Eight uprights stand in the robot's cabinet between a 10 mm base plate and a 12 mm lid. Four of them stand right under the bolts of the robot arm's foot.

From the base's upper face, the lid's underside must lie at 338 mm. That height also sets how far the lid's seal is squeezed, so all eight must match. An M8 screw comes from below through the base. Another comes from above: through the lid alone, or through the lid and 12 mm of the arm's foot. On two of the uprights a bracket is held to one side by an M6 screw at 305 mm; its height should be adjustable.

The arm pulls or pushes on one upright with up to 2 kN. The cabinet is dry inside. 160 a year.

Slotted 30 x 30 profile answers most of this as it comes. A nut in its 8 mm slot takes the bracket's screw at any height, and its 6.8 mm core hole is the right size for an M8 thread. Only sawing and tapping remain.

Both ends are tapped 24 mm deep. The longest screw enters by 21 mm, so none bottoms. The thread leaves 2 mm of metal to the slots' floors.

Strength is no issue: the section has about 400 mm², so 2 kN gives 5 MPa. Length matters more. All are sawn to 338 mm against one stop, since a short one would tilt the arm's foot and squeeze the seal unevenly. An anodised surface is enough in the dry cabinet.

The model, in OpenSCAD:

```openscad
// Cabinet post.

$fn = 96;

LID_TOP = 690;
HULL_TOP = 296;
DECK = 4;
PROFILE = 30;
SLOT_DEPTH = 9;
RAIL_TOP = HULL_TOP + DECK + PROFILE;
CABINET_BASE = 10;
LID = 12;
CABINET_FLOOR = RAIL_TOP + CABINET_BASE;
CABINET_HEIGHT = LID_TOP - LID - CABINET_FLOOR;

core = 6.8;
thread = 8;
thread_depth = 24;
eps = 0.2;

// 30 x 30 aluminium profile with 8 mm slots: outline and core hole.
module profile_section() {
    h = PROFILE / 2;
    side = [
        [h - 1, h], [4, h], [4, h - 2.2], [8.2, h - 2.2], [8.2, h - 5], [4.5, h - SLOT_DEPTH],
        [-4.5, h - SLOT_DEPTH], [-8.2, h - 5], [-8.2, h - 2.2], [-4, h - 2.2], [-4, h], [1 - h, h]
    ];
    difference() {
        polygon([
            for (k = [0:3], p = side)
                [p.x * cos(90 * k) - p.y * sin(90 * k), p.x * sin(90 * k) + p.y * cos(90 * k)]
        ]);
        circle(d = core);
    }
}

module tapped() {
    translate([0, 0, -eps])
        cylinder(d = thread, h = thread_depth + eps);
}

difference() {
    linear_extrude(CABINET_HEIGHT)
        profile_section();
    tapped();
    translate([0, 0, CABINET_HEIGHT])
        mirror([0, 0, 1])
            tapped();
}
```
